This cover lies under the upright motor of a gearbox and keeps the gears' oil out of it, while the drive shaft turns through the cover at 1,450 rpm in either direction. Measured from the shaft's axis and the cover's seat, the housing's recess is 230 mm wide, the motor's spigot hangs 12 mm above the seat, and the opening below is 186 mm wide, with a bay at 203° that leaves only 1.8 mm of seat; six M6 threads lie on a 207 mm circle from 53°, and the shaft has a 75 mm track from 28 mm below to 11 mm above the seat, for a 75 x 95 x 10 mm lip seal through which its 72.3 mm pinion is lowered. Gears throw oil up from below, where 20 mm is free, or 40 mm within a diameter of 110 mm. The gearbox also works lying on its side, with 180° lowest; oil then stands against the cover to 39 mm below the shaft's axis. 60 covers are made a year.

Cast iron suits a disc with a deep hub: it is sand-cast with its bore cored, turned from both ends, drilled and painted.

The disc is 11 mm thick, which leaves 1 mm under the motor's spigot. At the bay, 1.8 mm of seat is too narrow for a flat gasket, so an O-ring seals on the recess wall instead. Its groove has a 225 mm floor; the 2.5 mm gap squeezes a 3 mm cord by 0.5 mm. The six screws lie inside this ring, so their counterbores, 11 mm wide and 6.5 mm deep, also take sealing washers.

The lip seal needs a seat 10 mm deep. In the disc alone, its shoulder would be 1 mm thick. A hub of 108 mm, reaching 30 mm down, backs that shoulder and shelters the lip from thrown oil. Its 86 mm bore lets the pinion pass. A 5 mm fillet joins hub and disc.

The part in CadQuery (millimetres):

```python
"""Top cover. Lies sunk under the motor; its seal is pressed to a shoulder, and is wide enough for the pinion to pass."""

import cadquery as cq

CLEARANCE = {3: 3.4, 5: 5.5, 6: 6.6, 8: 9, 12: 13.5}
COUNTERBORE = {5: (10, 5.5), 6: (11, 6.5), 8: (15, 9), 12: (20, 13)}
INPUT_SEAL = (75, 95, 10)
MOTOR_SPIGOT = 230
TOP_COVER_THICK = 11
TOP_COVER_SCREWS = (207, 6, 53)  # bolt circle diameter, count, start angle
COVER_SEAL_GROOVE = (225, 3.6)
TOP_COVER_HUB, TOP_COVER_HUB_LENGTH, TOP_COVER_BORE = 108, 30, 86

edge, root = 1, 5
hub, rim = TOP_COVER_HUB / 2, (MOTOR_SPIGOT - 0.03) / 2
bore, seat = TOP_COVER_BORE / 2, INPUT_SEAL[1] / 2
shoulder = TOP_COVER_THICK - INPUT_SEAL[2]

# Half section, with its outer corners broken by edge
cover = (
    cq.Workplane("XZ")
    .moveTo(bore + edge, -TOP_COVER_HUB_LENGTH)
    .lineTo(hub - edge, -TOP_COVER_HUB_LENGTH)
    .lineTo(hub, -TOP_COVER_HUB_LENGTH + edge)
    .lineTo(hub, -root)
    .tangentArcPoint((hub + root, 0), relative=False)
    .lineTo(rim - edge, 0)
    .lineTo(rim, edge)
    .lineTo(rim, TOP_COVER_THICK - edge)
    .lineTo(rim - edge, TOP_COVER_THICK)
    .lineTo(seat + edge, TOP_COVER_THICK)
    .lineTo(seat, TOP_COVER_THICK - edge)
    .lineTo(seat, shoulder)
    .lineTo(bore + edge, shoulder)
    .lineTo(bore, shoulder - edge)
    .lineTo(bore, -TOP_COVER_HUB_LENGTH + edge)
    .close()
    .revolve(360, (0, 0), (0, 1))
)

floor, gland = COVER_SEAL_GROOVE
groove = (
    cq.Workplane("XY", origin=(0, 0, (TOP_COVER_THICK - gland) / 2))
    .circle(MOTOR_SPIGOT / 2)
    .circle(floor / 2)
    .extrude(gland)
)
cover = cover.cut(groove)

diameter, count, start = TOP_COVER_SCREWS
cover = (
    cover.copyWorkplane(cq.Workplane("XY", origin=(0, 0, TOP_COVER_THICK)))
    .polarArray(diameter / 2, start, 360, count)
    .cboreHole(CLEARANCE[6], *COUNTERBORE[6], depth=TOP_COVER_THICK)
)

result = cover
```
